This part is the upper surface of a survey drone's right outer wing. x runs aft from the centre wing's leading edge, y outward from the aircraft's middle.

The panel starts against a boom at y = 617 and ends at the winglet at y = 1985. Its section is 11.7% thick with 3.4% camber. The chord is 345 mm as far as y = 750, then tapers towards 195 mm at y = 2005, while the leading edge sweeps back by 86 mm. A lower skin meets it on the chord plane. Between them lie ribs and rigid foam, which we cut to suit your thickness; carbon tubes take the bending.

The aileron's bay runs from y = 1401 to 1867. The aileron hinges at x = 230 and is 2.5 mm shorter than the bay at each end. Its round nose has a radius of 10.3 mm inboard and 7.7 mm outboard.

The panel lifts 330 N at worst. Sun, rain and white paint. 60 a year, and mass matters.

Spread over the panel's 0.385 m2, 330 N is less than 0.9 kPa, and the foam backs most of the surface. So the skin can be thin: 0.75 mm of ASA, which stands sunlight. The foam also keeps it from buckling when the tubes bend.

I vacuum-form it. A tool for injection moulding a piece 1.37 m long wouldn't pay at 60 a year. Parting it on the chord plane leaves a shallow shell, about 30 mm deep, that lifts straight off its tool. The rim is trimmed 0.09 mm short of that plane, as its half of the glue line.

The aileron's bay is routed out afterwards, with 2 mm corners. Its front edge lies at x = 224.5, which is 5.5 mm ahead of the hinge. The skin therefore laps over the aileron's round nose, by about 5 mm inboard and 2 mm outboard, and covers the gap at every angle.

The part in build123d (millimetres):

```python
"""Right upper skin."""

import math
from functools import cache
from itertools import pairwise
from build123d import *

SEAM = 0.09
WING_FOIL = (0.117, 0.034, 1.0)  # thickness, camber, half the blunt trailing edge
ROOT_CHORD, TIP_CHORD, TIP_SWEEP = 345, 195, 86
KINK_Y, SKIN_END, TIP_Y = 750, 1985, 2005
WING_SKIN = (0.75, 1.0)  # upper, lower; the foam core keeps them from buckling as they bend with the tubes
SLACK = 0.13
PAD = 0.03
NOSE_PAD = (0.006, 0.046)
BOOM_Y, SLICE, JOINT_GAP = 600, 34, 0.2
PANEL_ROOT = BOOM_Y + SLICE / 2 + JOINT_GAP
AILERON_Y = (1401, 1867)
AILERON_X = 230
AILERON_COVE = 5.5
AILERON_SERVO = 220
LINK_L = 62
COVER = (0, 16, 74, 58)
TAIL_FOIL, TAIL_SKIN = (0.125, 0, 0.8), (0.8, 0.8)
TAIL_BAY = 504
TAIL_EDGES = ((-132, 186), (-71, 120))  # leading edge and chord at the bay's two ends
TOP_EDGE = 1173
TOP_CHORD = 115
TAIL_SERVO = 141


def block(x0, x1, y0, y1, z0, z1):
    return Solid.make_box(x1 - x0, y1 - y0, z1 - z0, Plane((x0, y0, z0)))


def curve(points):
    return Edge.make_spline([Vector(p) for p in points], parameters=list(range(len(points))))


def lines(*points):
    return [Edge.make_line(a, b) for a, b in pairwise(points)]


def foil_z(share, chord, side, foil):
    """Height of a four-digit aerofoil's upper (1) or lower (-1) face over its chord line."""
    thick, camber, tail, crest = *foil, 0.42
    mean = camber * (1 - ((share - crest) / (crest if share < crest else 1 - crest)) ** 2)
    half = 5 * thick * (0.2969 * share ** 0.5 - 0.126 * share - 0.3516 * share ** 2 + 0.2843 * share ** 3 - 0.1036 * share ** 4)
    return chord * (mean + side * half) + side * tail * share


def foil_points(edge, chord, side, foil, inset=0.0, upto=1.0, pads=()):
    """(x, z) of one face from the leading edge to the share upto of the chord."""
    spot = lambda t: complex(edge + chord * t * t, foil_z(t * t, chord, side, foil))
    depth = lambda t: inset + (0 if not pads else -PAD if any(a < t * t < b for a, b in pads) else SLACK)
    points = [(edge + depth(0), 0)]
    for k in range(1, 21):
        t = upto ** 0.5 * k / 20
        step = spot(t) - spot(t - 1e-5)
        p = spot(t) - step / abs(step) * 1j * side * depth(t)
        points.append((edge + chord - inset if t == 1 else p.real, p.imag))
    return points


def foil_wire(edge, chord, foil, y=0.0, inset=0.0, upto=1.0, side=0, skirt=0.0, put=None, pads=(NOSE_PAD,)):
    """A closed aerofoil at y; with side, only that half, which a skirt carries on past the chord plane. inset: one size, or (upper, lower)."""
    inset = dict(zip((1, -1), inset if isinstance(inset, tuple) else (inset, inset)))
    put = put or (lambda x, z: (x, y, z))
    if not side:
        upper, lower = ([put(*p) for p in foil_points(edge, chord, s, foil, inset[s], upto, pads * (inset[s] > inset[1]))] for s in (1, -1))
        upper[0] = lower[0]
        return Wire([curve(upper), *lines(upper[-1], lower[-1]), curve(lower[::-1])])
    return closed_half(foil_points(edge, chord, side, foil, inset[side]), side, skirt, put)


def closed_half(points, side, skirt, put, nose=None):
    (front, _), (back, _) = points[0], points[-1]
    rim = [(back + skirt * 0.06, -side * skirt), (front - skirt * 0.06, -side * skirt)] if skirt else [(back, 0)]
    return Wire([*(nose or [curve([put(*p) for p in points])]), *lines(*(put(*p) for p in (points[-1], *rim, points[0])))])


def wing_plan(y):
    """Leading edge and chord at y."""
    share = max(abs(y) - KINK_Y, 0) / (TIP_Y - KINK_Y)
    return TIP_SWEEP * share, ROOT_CHORD + (TIP_CHORD - ROOT_CHORD) * share


def tail_plan(y):
    return tuple(a + (b - a) * y / TAIL_BAY for a, b in zip(*TAIL_EDGES))


def top_plan(y):
    return TOP_EDGE, TOP_CHORD


FOILS = {wing_plan: (WING_FOIL, WING_SKIN), tail_plan: (TAIL_FOIL, TAIL_SKIN), top_plan: (TAIL_FOIL, TAIL_SKIN)}


def face_z(plan, x, y, side):
    edge, chord = plan(y)
    return foil_z((x - edge) / chord, chord, side, FOILS[plan][0])


def panel(plan, stations, **how):
    """A straight-tapered aerofoil body through the stations."""
    return Solid.make_loft([foil_wire(*plan(y), FOILS[plan][0], y, **how) for y in stations], ruled=True)


SKIRT = 6  # how far a shell's room runs on past its rim
AILERON_L = AILERON_Y[1] - AILERON_Y[0]
HINGE_Z = [sum(face_z(wing_plan, AILERON_X, y, side) for side in (1, -1)) / 2 for y in AILERON_Y]
AILERON = Pos(AILERON_X, AILERON_Y[0], HINGE_Z[0]) * Rot(math.degrees(math.atan2(HINGE_Z[1] - HINGE_Z[0], AILERON_L)), 0, 0)  # in the wing's frame
SERVO_AT = {wing_plan: AILERON * Pos(-LINK_L, AILERON_SERVO, 0), tail_plan: Pos(-LINK_L, TAIL_SERVO, 0)}


def skin_body(plan, stations, side, inset=0.0, skirt=SKIRT):
    """A half skin's outside, or with inset its room, carried on past ends and rim."""
    return panel(plan, (stations[0] - 2, *stations[1:-1], stations[-1] + 2), inset=inset, side=side, skirt=skirt)


def formed(body, room, keep, *cuts):
    """A vacuum-formed shell, trimmed to the block keep, less what the router takes out; each of cuts is a set-up's cutters by name."""
    with BuildPart() as shell:
        add(body)
        add(keep, mode=Mode.INTERSECT)
        add(room, mode=Mode.SUBTRACT)
        for cutters in cuts:
            add(list(cutters.values()), mode=Mode.SUBTRACT)
    return shell.part


def half_block(y0, y1, side, x1=1500):
    return block(-200, x1, y0 + SEAM, y1 - SEAM, *sorted((side * SEAM, side * 50)))


def skin(plan, stations, side, *cuts, **end):
    return formed(panel(plan, stations, side=side), skin_body(plan, stations, side, FOILS[plan][1]), half_block(stations[0], stations[-1], side, **end), *cuts)


OUTER_STATIONS = (PANEL_ROOT, KINK_Y, SKIN_END)
AILERON_BAY = (AILERON_X - AILERON_COVE + 60, sum(AILERON_Y) / 2, 120, AILERON_L, 2)
SERVO_WINDOW = {plan: (place.position.X + COVER[0], place.position.Y + COVER[1], *COVER[2:], 5) for plan, place in SERVO_AT.items()}


def window(x, y, long, wide, corner, z=0.0, deep=60):
    """What a router takes out."""
    with BuildPart() as cut:
        with BuildSketch(Plane.XY.offset(z)):
            with Locations((x, y)):
                RectangleRounded(long, wide, corner)
        extrude(amount=deep, both=True)
    return cut.part


def outer_cuts(side):
    return {"aileron bay": window(*AILERON_BAY), **({"servo window": window(*SERVO_WINDOW[wing_plan])} if side < 0 else {})}


@cache
def make_outer_skin(side):
    """The right panel's upper (1) or lower (-1) skin."""
    return skin(wing_plan, OUTER_STATIONS, side, outer_cuts(side))


result = make_outer_skin(1)
```
